Design the sprung arm that holds a glass slide on a microscope stage. It presses the slide's free corner, pushing the glass toward +x and -y against two fixed jaws.

Datum: pivot axis, at the top face of the holder plate.
- Pivot: 4.9 mm pin, with 1.1 mm of height between holder and cap. The cap covers a radius of 9.5.
- Holder plate: ends at x = -11 beside the pivot and at x = -19 beside the glass. The arm can drop only beyond these edges.
- Stop pin: 2 mm, fixed in the holder at (6.5, 0). It must end a clockwise swing of 25° both ways.
- Spring: one leg bears on a 2 mm pin that the arm carries, at radius 6.5 and 140° from the stop pin. It closes the arm with about 40 N mm, rising to 70 when open.
- Slide corner: (-45, -29). The glass is 1 mm thick and lies on the stage, 2.3 below the datum.
- Objectives sweep 1.27 above the stage.
- Opens with one fingertip, under 4 N.
- Wiped with 70% ethanol. 5,000 a year.

The arm turns under a cap with 1.1 mm of height, then must drop to the stage and pass under the objectives. A 1 mm stainless sheet does all three, resists ethanol, and at 5,000 a year is best stamped and bent.

Two bends of 25° step it down 2.2 mm. With the arm level, its blade then rides 0.1 mm over the stage with its top at 1.1 mm, 0.17 mm below a passing objective. The 0.1 mm of play under the cap could lift the blade's end by over 0.4 mm, but the spring pushes the arm's pin toward -x above the sheet, which tips the blade down until it touches the stage.

The blade curves round the slide's corner, so its push points at both jaws. With a lever of about 50 mm, the closed spring gives 40 / 50 = 0.8 N on the glass.

The hub has a 5 mm hole for the pivot. A curved slot, 2.5 mm wide, meets the stop pin at each end of the 25° swing. A reamed 2 mm hole places the spring's pin; 1 mm of sheet is too thin to grip it, so it is laser-welded from below.

For the fingertip, a tab beyond the cap bends up 30°. It is pressed about 25 mm from the pivot, so full opening takes 70 / 25 = 2.8 N.

The model, in FreeCAD:

```python
"""Finger."""

import FreeCAD as App
import Part
from FreeCAD import Vector
from math import cos, radians, sin

FINGER_T = 1
FINGER_SWING = 25
PIN_R = 6.5
FINGER_DROP = 2.2
FINGER_HUB = [(-13, -9.5, 0), (9.7, -9.5, 9), (9.7, 9, 8), (-4, 22, 5), (-11, 22, 0), (-11, 14, 0), (-9.5, 12, 1), (-9.5, 0, 2), (-13, -2.5, 0)]
FINGER_BLADE = [(0, -2.5), (-27, -24, -39, -63), (-37.5, -65, -35.5, -63), (-22, -28, 0, -9.5)]  # from the end of the joggle
FINGER_ARM, FINGER_TAB, TAB_END = (-13, -9.5, -2.5), (-11, 14, 22), [(0, 22), (-4, 18, 0, 14)]
JOGGLE_ANGLE, TAB_ANGLE, TAB_L, BEND_R = 25, 30, 5, 1.5
SPRING_PIN_AT = 140  # degrees round the pivot from the stop pin


def polar(r, angle):
    return r * cos(radians(angle)), r * sin(radians(angle))


def outline(points):
    """A face from corners (x, y) and arcs (x, y on the way, x, y at the end)."""
    edges = []
    for a, b in zip(points, [*points[1:], points[0]]):
        start, end = Vector(*a[-2:], 0), Vector(*b[-2:], 0)
        if len(b) == 4:
            edges.append(Part.Arc(start, Vector(*b[:2], 0), end).toShape())
        elif a[-2:] != b:
            edges.append(Part.LineSegment(start, end).toShape())
    return Part.Face(Part.Wire(edges))


def prism(face, depth):
    return face.extrude(Vector(0, 0, depth))


def rounded(corners, depth):
    """A plate from corners (x, y, radius)."""
    plate = prism(outline([c[:2] for c in corners]), depth)
    for x, y, r in corners:
        if r:
            middle = Vector(x, y, depth / 2)
            plate = plate.makeFillet(r, [e for e in plate.Edges if e.CenterOfMass.distanceToPoint(middle) < 1e-4])
    return plate


def arc_slot(r, start, end, width):
    """A face along an arc about the origin, with round ends."""
    inner, outer, middle = r - width / 2, r + width / 2, (start + end) / 2
    tips = []
    for angle, way in ((start, -90), (end, 90)):
        x, y = polar(r, angle)
        dx, dy = polar(width / 2, angle + way)
        tips.append((x + dx, y + dy))
    return outline([
        polar(inner, start),
        (*polar(inner, middle), *polar(inner, end)),
        (*tips[1], *polar(outer, end)),
        (*polar(outer, middle), *polar(outer, start)),
        (*tips[0], *polar(inner, start)),
    ])


def folded(x, y0, y1, t, moves):
    """A strip that leaves a sheet toward -x, through (bend upward in degrees, straight length); and the place of its end."""
    place = App.Placement(Vector(x, 0, 0), App.Rotation())
    section = Part.Face(Part.makePolygon([Vector(0, y0, 0), Vector(0, y1, 0), Vector(0, y1, t), Vector(0, y0, t), Vector(0, y0, 0)]))
    parts = []
    for angle, length in moves:
        centre = Vector(0, 0, BEND_R + t if angle > 0 else -BEND_R)
        bend = section.revolve(centre, Vector(0, 1 if angle > 0 else -1, 0), abs(angle))
        parts.append(bend.transformed(place.toMatrix()))
        place = place * App.Placement(Vector(0, 0, 0), App.Rotation(Vector(0, 1, 0), angle), centre)
        parts.append(section.extrude(Vector(-length, 0, 0)).transformed(place.toMatrix()))
        place = place * App.Placement(Vector(-length, 0, 0), App.Rotation())
    return parts, place


def finger_hub():
    hub = rounded(FINGER_HUB, FINGER_T)
    hub = hub.cut(Part.makeCylinder(2.5, FINGER_T))
    return hub.cut(prism(arc_slot(PIN_R, 2.2, FINGER_SWING - 2.2, 2.5), FINGER_T))  # its ends meet the stop pin


def joggle():
    """The finger steps down from the holder to the stage."""
    angle = radians(JOGGLE_ANGLE)
    return [(-JOGGLE_ANGLE, (FINGER_DROP - (2 * BEND_R + FINGER_T) * (1 - cos(angle))) / sin(angle)), (JOGGLE_ANGLE, 1)]


finger = finger_hub()
for root, moves, end in ((FINGER_ARM, joggle(), FINGER_BLADE), (FINGER_TAB, [(TAB_ANGLE, TAB_L)], TAB_END)):
    strip, place = folded(*root, FINGER_T, moves)
    finger = finger.multiFuse([*strip, prism(outline(end), FINGER_T).transformed(place.toMatrix())])
finger = finger.cut(Part.makeCylinder(1, FINGER_T, Vector(*polar(PIN_R, SPRING_PIN_AT), 0)))

result = finger.removeSplitter()
Part.show(result)
```
